- One of four legs between a spraying drone's body and its skids.
- Datum: the skid's axis, s measured up the leg, which leans inward by 20°.
- Bottom: a tee takes a 19.05 mm round from s = 11.5, with a 3.5 mm tapping screw from the inner side at 24.
- Top: a 19.2 mm socket from s = 456 to 492, with an M4 cross bolt at 468, parallel to the skid.
- Two cross tubes tie the leg to its neighbour at s = 177 and 292.
- The tank's clamp surrounds it at s = 316, located by a 3.5 mm tapping screw from the inner side.
- Hard landing: 278 N straight up at the skid.
- Mud, spray, washing.
- 8,000 a year.

The foot stands outboard of the socket, so a landing bends the leg: at the socket's mouth 278 N x 456 mm x sin 20° = 43 N m. A 19.05 mm tube with a 1.5 mm wall has a modulus of 337 mm³, which gives 129 MPa. 6061-T6 yields at about 275, and it welds, so the cross tubes can be joined without brackets.

Welding softens the metal nearby to about 110 MPa. At the upper cross tube the bending is 82 MPa. The worst place is the clamp's screw hole at 316, some 16 mm from that weld, where the reduced section sees about 100. That leaves little margin, and the hole's edge sees more, so a drop test must prove it.

The leg is sawn to 475.5 mm and ends 5 mm short of the socket's top. The bolt hole is 4.2 mm. The two screw holes are 2.8 mm, for screws that cut their own thread, and go through the inner wall only. Powder coating follows the welding, with the top 32 mm and the bottom 20 mm masked: a coat of 0.06 to 0.1 mm adds 0.12 to 0.2 mm to the diameter, and the socket leaves only 0.15 mm, the tee's seat 0.2 mm.

The part in CadQuery (millimetres):

```python
"""Leg."""

import cadquery as cq

LEG_D = 19.05
LEG_WALL = 1.5
LEG_S = (11.5, 487)
LEG_BOLT_S = 468
TANK_CLAMP_S = 316
TEE_SCREWS = (0, 24)


def tube(d, wall, z0, z1):
    return cq.Workplane("XY", origin=(0, 0, z0)).circle(d / 2).circle(d / 2 - wall).extrude(z1 - z0)


def make_leg():
    bolt_hole = (
        cq.Workplane("XZ", origin=(0, LEG_D / 2, LEG_BOLT_S))
        .circle(4.2 / 2)
        .extrude(LEG_D + 2)
    )
    screw_holes = (
        cq.Workplane("YZ", origin=(-LEG_D / 2, 0, 0))
        .pushPoints([(0, s) for s in (TEE_SCREWS[1], TANK_CLAMP_S)])
        .circle(2.8 / 2)
        .extrude(5)
    )
    return tube(LEG_D, LEG_WALL, *LEG_S).cut(bolt_hole).cut(screw_holes)


result = make_leg()
```
